This open-topped box holds the switch boards and mains supply at the back of a rack console; 4,000 are built a year. Positions are back from the front posts, sideways from the mid-plane (positive to the left of a user at the front), and up from the underside.
A drawer ends at 428 back, slides reach in to 204.4 sideways as far as 572 back, and the side frames' inner faces are at 217.5, with M3 screws at 580 and 594 back, 12.75 and 30.75 up. From 433 to 612 back, the frames' top and bottom flanges reach in to 203. The rear wall, at 614, takes sixteen D sockets in rows 12.85 and 32.45 up, every 36 mm from -177 to 75, with jackscrews 25 apart, and a snap-in mains inlet of 27.5 x 47.5 centred at 168, 21.75 up, whose cord is pushed and pulled with about 50 N. A 1 mm cover closes the top at 43.5, and about 10 W of heat must leave without a fan.
The front wall takes two M3 screws for a cable link's bracket, at -143 and -129 sideways, 27.8 up, and a grommet for the cables in a 20 mm hole at -161, 27 up. On the floor, the boards stand on six M3 standoffs at 528 and 595 back, -159, -51 and 57 sideways, and two M3 screws hold the supply from below at 471 and 526 back, 157 sideways. A cable clip's M4 standoff is at 465 back, -172 sideways. M4 earth studs are at 575 back, 118 sideways; 480 back, 20 sideways; and 490 back, -112 sideways.

The box is punched and folded from 1 mm mild steel, then powder-coated. It is 404 mm wide, which leaves 2.4 mm to each slide and 1 mm to the flanges of each frame. Behind the slides, holes in its sides take press-in standoffs that bridge the gap to the frames. It starts at 431 mm, 3 mm behind the drawer.

Front and rear walls fold over at the top into 15 mm lips. The rear lip runs on above the inlet, where only 7 mm of wall is left over the cut-out, and stiffens it against the cord. The lips also carry the cover's screws: extruded collars give M3 threads 2 mm long, where plain sheet would give 1.

The sides have no lips, so the boards have a clear way in from above. Forty 4 mm holes in the front wall and twenty in the rear wall let air through past the supply.

The model, in CadQuery:

```python
"""Housing. It lies between the slides. The rear lip runs on over the inlet, and stiffens the wall against the cord."""

import cadquery as cq

HEIGHT = 43.5
MID = HEIGHT / 2
THIN = 1
PLATE = 2
CLEAR_D, SINK_D, COLLAR_H, STANDOFF_D = 3.2, 4.6, 1, 4.2  # for M3
PCB = 1.6
FRAME_Y = 219.5
SLIDE_Y = FRAME_Y - PLATE
ROOF_Z = HEIGHT - THIN
BOX_X = (431, 614)
BOX_POST, TOOTHED_T = 16, 0.5  # standoffs reach past the slides to the frames
BOX_Y = SLIDE_Y - TOOTHED_T - BOX_POST + THIN
BOX_LIP = 15
PORTS_Y = [-177 + 36 * i for i in range(8)]
BOARD_Z = 5
STACK = 18
BOARDS_Z = (BOARD_Z, BOARD_Z + PCB + STACK)
SOCKET_H, JACKSCREW_PITCH = 12.5, 25  # DE-15
SUPPLY_AT = (497, 157)
INLET_Y = 168
EARTH_AT = (575, 118)
LINK_Y = -136
LINK_Z = 18
NYLON_T = 1.2
GROMMET_Y = -161
GROMMET_Z = 27
GROMMET_D = 20
CLIP_X = 465
CLIP_REACH = 11
SIDES = (1, -1)

BOX_POSTS = [(x, MID + s * 9) for x in (580, 594) for s in SIDES]
COVER_SCREWS = [(x, s * y) for x, y in ((439, 185), (606, 130)) for s in (-1, 0, 1)]
BOARD_POSTS = [(x, y) for x in (528, 595) for y in (-159, -51, 57)]
SOCKETS = [(y, z + PCB + SOCKET_H / 2) for z in BOARDS_Z for y in PORTS_Y]
JACKSCREWS = [(y + s * JACKSCREW_PITCH / 2, z) for y, z in SOCKETS for s in SIDES]
BOX_BONDS = [(480, 20), (490, -112)]


def block(length, width, height, z=0):
    """A block that stands at a height, midway between the front and the rear."""
    return cq.Workplane("XY", origin=(sum(BOX_X) / 2, 0, z)).box(length, width, height, centered=(True, True, False))


def holes(plane, origin, points, d, depth=THIN):
    """Cutters for round holes, from a plane along its normal."""
    return cq.Workplane(plane, origin=origin).pushPoints(points).circle(d / 2).extrude(depth)


def d_shape(w, h):
    return (
        cq.Workplane("XY")
        .polyline([(w / 2, h / 2), (-w / 2, h / 2), (-w / 2 + h / 6, -h / 2), (w / 2 - h / 6, -h / 2)])
        .close()
        .extrude(THIN)
        .edges("|Z")
        .fillet(2)
    )


(front, rear), side = BOX_X, BOX_Y - 2 * THIN
length = rear - front

# floor and side walls
walls = block(length - 4 * THIN, 2 * BOX_Y, ROOF_Z).edges("|X and <Z").fillet(2 * THIN)
walls = walls.cut(block(length - 4 * THIN, 2 * (BOX_Y - THIN), ROOF_Z, THIN).edges("|X and <Z").fillet(THIN))

# floor, front and rear walls, and their lips
ends = block(length, 2 * side, ROOF_Z).edges("|Y").fillet(2 * THIN)
ends = ends.cut(block(length - 2 * THIN, 2 * side, ROOF_Z - 2 * THIN, THIN).edges("|Y").fillet(THIN))
ends = ends.cut(block(length - 2 * BOX_LIP, 2 * side, ROOF_Z, MID))

housing = walls.union(ends)

# extruded and tapped holes
housing = housing.union(holes("XY", (0, 0, ROOF_Z), COVER_SCREWS, 3 + THIN, -(THIN + COLLAR_H)))
housing = housing.cut(holes("XY", (0, 0, ROOF_Z), COVER_SCREWS, 3, -(THIN + COLLAR_H)))

# for M3 screws with small flat heads
housing = (
    housing.copyWorkplane(cq.Workplane(cq.Plane(origin=(*SUPPLY_AT, 0), xDir=(1, 0, 0), normal=(0, 0, -1))))
    .pushPoints([(29, 0), (-26, 0)])
    .cskHole(CLEAR_D, SINK_D, 90, THIN)
    .copyWorkplane(cq.Workplane("YZ", origin=(front + THIN, LINK_Y, LINK_Z - NYLON_T + 11)))
    .pushPoints([(s * 7, 0) for s in SIDES])
    .cskHole(CLEAR_D, SINK_D, 90, THIN)
)

housing = (
    housing.cut(holes("XZ", (0, BOX_Y, 0), BOX_POSTS, STANDOFF_D, 2 * BOX_Y))
    .cut(holes("XY", (0, 0, 0), BOARD_POSTS, STANDOFF_D))
    .cut(holes("XY", (0, 0, 0), [EARTH_AT] + BOX_BONDS, 4))
    .cut(holes("XY", (0, 0, 0), [(CLIP_X, GROMMET_Y - CLIP_REACH)], 7.1))
    .cut(holes("YZ", (front, 0, 0), [(GROMMET_Y, GROMMET_Z)], GROMMET_D))
    .cut(holes("YZ", (rear - THIN, 0, 0), JACKSCREWS, CLEAR_D))
)

socket = d_shape(21.2, 11.4).val()  # IEC 60807-3, shell E, rear mounting: 20.5 x 11.4 over the rounds
housing = housing.cut(
    cq.Workplane("YZ", origin=(rear - THIN, 0, 0))
    .pushPoints(SOCKETS)
    .eachpoint(lambda place: socket.moved(place), useLocalCoordinates=True)
)

housing = housing.cut(cq.Workplane("YZ", origin=(rear - THIN, INLET_Y, MID)).rect(47.5, 27.5).extrude(THIN))

for x, y, count in ((front, SUPPLY_AT[1], 10), (rear - THIN, 118, 5)):  # vents
    housing = housing.cut(cq.Workplane("YZ", origin=(x, y, MID)).rarray(7, 7, count, 4).circle(2).extrude(THIN))

result = housing
```
